A miniature motor must turn a larger gear at one tenth of its speed. The gear's shaft shakes at every turn, so the centre distance is never steady.

- Driven gear: 60 teeth, module 0.3, 25° pressure angle, profile shift −0.3, 18.5 mm tip diameter
- Centre distance: set at 9.965 mm, moving between 9.92 and 10.01 mm at part throttle, and up to 0.015 mm further at full-throttle peaks
- Motor shaft: 0.5 mm, with a straight knurl 0.58 mm over its crests
- From the shaft's end, going back: gear face from 0.3 to 0.6 mm, motor bearing at 2.05 mm
- A moving pin crosses 0.35 mm ahead of the shaft's end.
- Torque: 0.135 mN m at stall; speed about 21,000 rpm
- Yearly need: 20. No money for a mould.

Ten to one on 60 teeth means six teeth, few enough for the cutter to eat into their roots. At 25° a profile shift of 0.45 brings the undercut limit to 2 × 0.55 / sin²25° = 6.2 teeth, so six are almost free of it.

The tip diameter is 2.5 mm. With these tips, continuous contact lasts until the centres reach 10.018 mm. The root circle is 1.32 mm, so the gear's tips bottom at 9.25 + 0.66 = 9.91 mm. Full-throttle peaks may pass both limits by microns.

Acetal runs quietly with little oil and yields enough for the knurl to bite into a plain 0.5 mm bore. It leaves 0.37 mm of material between the knurl's crests and the tooth roots.

The pinion is 1.6 mm long. Flush with the shaft's end, it covers the gear face on both sides and stays 0.45 mm clear of the motor. The teeth are hobbed on the bore.

The model, in build123d:

```python
"""Pinion."""

import math
from build123d import *

MODULE = 0.3
PRESSURE_ANGLE = 25
BACKLASH = 0.02
PINION_TEETH, PINION_SHIFT, PINION_D, PINION_L = 6, 0.45, 2.5, 1.6  # the tips are long enough to keep a tooth in mesh up to 10.018 mm between centres
SHAFT_D = 0.5
PINION_BORE = SHAFT_D


def polar(r, angle):
    return Vector(r * math.cos(math.radians(angle)), r * math.sin(math.radians(angle)))


def toothed(teeth, shift, tip_d):
    """The outline of an involute gear, with a tooth on +X."""
    alpha = math.radians(PRESSURE_ANGLE)
    pitch = MODULE * teeth / 2
    base, root, tip = pitch * math.cos(alpha), pitch - MODULE * (1.25 - shift), tip_d / 2
    thick = MODULE * (math.pi / 2 + 2 * shift * math.tan(alpha)) - BACKLASH

    def half(r):
        roll = math.acos(min(base / r, 1))
        return math.degrees(thick / 2 / pitch + math.tan(alpha) - alpha - math.tan(roll) + roll)

    foot = max(base, root)
    radii = (foot, (foot + tip) / 2, tip)
    with BuildSketch() as sketch:
        with BuildLine():
            for k in range(teeth):
                at, step = 360 * k / teeth, 360 / teeth
                for flank in (-1, 1):
                    ThreePointArc(*(polar(r, at + flank * half(r)) for r in radii))
                    if root < foot:
                        Line(*(polar(r, at + flank * half(r)) for r in (root, foot)))
                ThreePointArc(*(polar(tip, at + f * half(tip)) for f in (-1, 0, 1)))
                ThreePointArc(polar(root, at + half(root)), polar(root, at + step / 2), polar(root, at + step - half(root)))
        make_face()
    return sketch.sketch


with BuildPart() as part:
    extrude(toothed(PINION_TEETH, PINION_SHIFT, PINION_D), PINION_L, dir=(0, 0, 1))
    Hole(PINION_BORE / 2)

result = part.part
```
